- Joins a mower's cutting motor to its blade disc, and carries a free-turning skid disc below. Wet grass all round.
- Datum: the motor's lower face, distances downward.
- Motor shaft: 8 mm, ends at 21, with a flat 0.5 mm deep from 5 to 17.
- A rubber lip seal on the motor shaft needs a flat face at 3.
- Blade disc: 4 mm thick, from 30 to 34, bore 18.1 to 18.3 mm, with a 3.3 mm driving hole at radius 13.
- Skid bearing: 12 mm bore, 8 mm wide, from 42.5 to 50.5; only its inner ring may be clamped.
- 3,000 rpm, 0.25 N·m peak. A bump pushes up with 66 N at 90 mm radius on the skid disc.
- The blade disc must not fall if a fastener slackens.
- 5,000 a year.

Everything here must run true on one axis, so I turn the shaft from bar in two set-ups. Stainless 303 cuts freely and stands wet grass.

The bore is 18 mm deep. The motor shaft bottoms in it, which puts the top face about 3 mm from the motor and sets the seal without measuring. An M4 set screw at 10.5 mm bears on the flat. If it slackens, it catches the flat's lower end after about 4.5 mm and still holds the disc up. That works only until it has backed out 0.5 mm, or 0.7 of a turn, so it must be fitted with thread lock.

The blade disc sits on a 34 mm flange, centred on an 18 mm diameter, under an M18 x 1.5 thread. A 3 mm groove ends the thread, so a nut and a 3 mm washer can close fully. A pin hole at radius 13 takes the drive.

The 12 mm journal is 0.2 mm shorter than the bearing, so a washer on the M6 end thread clamps the inner ring. The bump gives 5.9 N·m there, or 37 MPa round the tapped hole.

The part in CadQuery (millimetres):

```python
"""Cutter shaft. z points up, and the motor's lower face lies at z = 46 (CASE_Z)."""

from math import radians, tan
import cadquery as cq

CASE_Z = 46
MOTOR_SHAFT_D = 8
DISC_T = 4
DISC_SEAT = 12
DRIVE_PIN_R = 13
SKID_Z = -4.5
V_RING_H = 3  # fitted height of a V-ring VA-8
SPINDLE_TOP, SET_SCREW_Z = CASE_Z - V_RING_H, 35.5


def tand(angle):
    return tan(radians(angle))


def turned(profile):
    """A solid of revolution about z from its outline of radius and height."""
    return cq.Workplane("XZ").polyline(profile).close().revolve(360, (0, 0, 0), (0, 1, 0))


def tapped(d, pitch, depth):
    """A blind tapped hole from z = 0 down, drilled three pitches deeper."""
    r, end = (d - pitch) / 2, -depth - 3 * pitch
    return turned([(0, 0), (d / 2, 0), (d / 2, -depth), (r, -depth), (r, end), (0, end - r * tand(31))])


SPINDLE_END = SKID_Z + 0.2
SPINDLE_THREAD, SPINDLE_RELIEF = (18, 1.5, 29), (15.6, DISC_SEAT + DISC_T, 3)  # M18 x 1.5 up to that height; groove: diameter, from, width
SPINDLE_PROFILE = [(5.5, SPINDLE_END), (6, SPINDLE_END + 0.5), (6, SKID_Z + 8), (8, SKID_Z + 8), (8, DISC_SEAT - 4), (17, DISC_SEAT - 4), (17, DISC_SEAT), (9, DISC_SEAT),
                   (9, SPINDLE_THREAD[2] - 1), (8, SPINDLE_THREAD[2]), (8, SPINDLE_TOP - 0.5), (7.5, SPINDLE_TOP)]  # the journal takes a bearing 6001
SPINDLE_BORE, SPINDLE_END_THREAD = 18, (6, 1, 12)


def make_cutter_shaft():
    r, (groove_d, groove_z, groove_w) = MOTOR_SHAFT_D / 2, SPINDLE_RELIEF
    shaft = turned([(0, SPINDLE_END), *SPINDLE_PROFILE, (r + 0.5, SPINDLE_TOP), (r, SPINDLE_TOP - 0.5), (r, SPINDLE_TOP - SPINDLE_BORE), (r - 0.1, SPINDLE_TOP - SPINDLE_BORE),
                    (r - 0.1, SPINDLE_TOP - SPINDLE_BORE - 1), (0, SPINDLE_TOP - SPINDLE_BORE - 1 - (r - 0.1) * tand(31))])
    groove = cq.Workplane("XY", origin=(0, 0, groove_z)).circle(10).circle(groove_d / 2).extrude(groove_w)
    end_thread = tapped(*SPINDLE_END_THREAD).rotate((0, 0, 0), (1, 0, 0), 180).translate((0, 0, SPINDLE_END))
    drive_pin = cq.Workplane("XY", origin=(DRIVE_PIN_R, 0, DISC_SEAT)).circle(3 / 2).extrude(5, both=True)
    set_screw = cq.Workplane("XZ", origin=(0, 6, SET_SCREW_Z)).circle(4 / 2).extrude(5, both=True)
    return shaft.cut(groove).cut(end_thread).cut(drive_pin).cut(set_screw)


result = make_cutter_shaft()
```
